The right-hand control flap of a small RC delta both pitches and rolls it, swinging 26 degrees up and down about the top edge of a wing that is 4 to 5 mm thick there. Take the horn as datum on the hinge line, which runs 103 mm inboard and 129 mm outboard of it and is swept 30 degrees forward toward the tip. The hinge is a PET film, 16 mm wide and 0.05 mm thick, glued on top of wing and flap with 1 mm left free between them. A fixed tail and a tip fin, both along the line of flight, stand 3 mm beyond the hinge's ends. The horn's tab, 6 x 1.4 mm, comes up from below between 4.5 and 10.5 mm aft of the hinge, and a 3 x 0.5 x 242 mm carbon strip backs the trailing edge. The chord may reach 45 mm inboard and 25 outboard. In a dive the air twists it with 0.013 N m. It should weigh under 1 g; 20,000 a year.

Under 1 g for a flap some 240 mm long means foam: expanded polypropylene of 28 g/l, moulded from coloured beads so that it needs no paint. It comes to about 0.7 g.

The flap reaches 39 mm aft of the hinge line inboard and 19 outboard, which gives about 6,600 mm² of area. It is 4 mm thick at the front, level with the wing, and thins to 3 mm at the trailing edge. That edge is flat and 3 mm high to match the carbon strip, which stops the soft foam from twisting between the horn and the far end.

Below the hinge the front face slopes back at 30 degrees, so the flap can drop its 26 degrees before it meets the wing. The top stays flat for the hinge. A slot with about 0.25 mm of play a side underneath, narrowing slightly upward, lets the horn's tab through. Five shallow 3 mm dimples mark the top.

The part in build123d (millimetres):

```python
"""Right elevon: x runs aft from the hinge, y along it from the horn toward the tip, z up from the top face.

The ends of hinge and trailing edge are given in the aircraft's frame: x aft from the root of the wing's leading edge, y to the right, z up from the root chord.
"""

import functools
import math
from build123d import *

DRAFT = 1.5  # of the horn's slot
FINE_DRAFT = 1  # of the flap's outline
PLAY = 0.25  # a side, between two mouldings
HINGE_IN, HINGE_OUT = Vector(341, 24, 4.5), Vector(224, 226, 7.7)  # the right hinge, on the top face
HINGE_GAP = 1  # the film's free width: 1.1% of strain and 4 N mm at full throw
VENT_D, VENT_DEPTH = 3, 0.3  # marks of the moulds' steam vents
ELEVON_T, ELEVON_EDGE, ELEVON_TAPER, ELEVON_BEVEL = 4, 3, 10, 30
ELEVON_IN, ELEVON_OUT = Vector(385, 25.5, HINGE_IN.Z), Vector(247, 225, HINGE_OUT.Z)  # ends of the trailing edge
ELEVON_VENT_X, ELEVON_VENTS = 10, (-53, 12, 37, 60, 90)
HORN_ALONG = 103
HORN_T = 1.4
HORN_TAB = (4.5, 10.5)


def tan(degrees):
    return math.tan(math.radians(degrees))


def between(ends, share):
    return ends[0] + (ends[1] - ends[0]) * share


def on_side(point, side):
    return Vector(point.X, side * point.Y, point.Z)


def hinge_point(y):
    return between((HINGE_IN, HINGE_OUT), (y - HINGE_IN.Y) / (HINGE_OUT.Y - HINGE_IN.Y))


def hinge_frame(side):
    along = (HINGE_OUT - HINGE_IN).normalized()
    aft = along.cross(Vector(0, 0, 1)).normalized()
    return Plane(on_side(HINGE_IN + along * HORN_ALONG, side), on_side(aft, side), on_side(aft.cross(along), side))


def block(x0, x1, y0, y1, z0, z1, radius=0, draft=DRAFT, on=Plane.XY):
    """A pad or pocket: a rectangle at z0 that narrows by its draft on the way to z1."""
    with BuildPart(mode=Mode.PRIVATE) as pad:
        with BuildSketch(on.offset(z0) if z1 > z0 else on.offset(z0).reverse()):
            with Locations(((x0 + x1) / 2, (y0 + y1) / 2 * (1 if z1 > z0 else -1))):
                Rectangle(x1 - x0, abs(y1 - y0))
        extrude(amount=abs(z1 - z0), taper=draft)
        if radius:
            fillet(pad.edges().filter_by(lambda e: abs((e % 0).dot(on.z_dir)) > 0.1), radius)
    return pad.part


def vent_mark(point):
    """The ball that leaves a dimple in a top face."""
    radius = (VENT_D ** 2 / 4 + VENT_DEPTH ** 2) / (2 * VENT_DEPTH)
    with BuildPart(mode=Mode.PRIVATE) as ball:
        with Locations(Vector(point) + Vector(0, 0, radius - VENT_DEPTH)):
            Sphere(radius, rotation=(0, -90, 90))
    return ball.part


def elevon_corners(side):
    """Inner and outer end of the hinge, then outer and inner end of the trailing edge, in the hinge's frame."""
    frame = hinge_frame(1)
    spots = [frame.to_local_coords(p) for p in (HINGE_IN, hinge_point(ELEVON_OUT.Y), ELEVON_OUT, ELEVON_IN)]
    return [Vector(max(p.X, HINGE_GAP / 2), side * p.Y) for p in spots]


def edge_frame(side):
    """On the top of the trailing edge, at its middle: x aft, y along it."""
    outer, inner = elevon_corners(side)[2:]
    return Plane((outer + inner) / 2, ((outer - inner) * side).cross(Vector(0, 0, 1)), (0, 0, 1))


def horn_slot():
    return block(HORN_TAB[0] - PLAY, HORN_TAB[1] + PLAY, -HORN_T / 2 - PLAY, HORN_T / 2 + PLAY, -ELEVON_T - 0.5, 0)


def elevon_vents(side):
    return [vent_mark((ELEVON_VENT_X, side * y, 0)) for y in ELEVON_VENTS]


@functools.cache
def elevon(side):
    with BuildPart() as flap:
        with BuildSketch(Plane.XY.reverse()):
            Polygon(*[(p.X, -p.Y) for p in elevon_corners(side)[::-side]], align=None)
        extrude(amount=ELEVON_T, taper=FINE_DRAFT)
        split(bisect_by=Plane((HINGE_GAP / 2, 0, -0.6), z_dir=(1, 0, tan(ELEVON_BEVEL))))  # room to swing down
        edge = edge_frame(side)
        split(bisect_by=Plane(edge.origin - Vector(0, 0, ELEVON_EDGE), z_dir=Vector(0, 0, ELEVON_TAPER) - edge.x_dir * (ELEVON_T - ELEVON_EDGE)))
        add([horn_slot(), *elevon_vents(side)], mode=Mode.SUBTRACT)
    return flap.part


result = elevon(1)
```
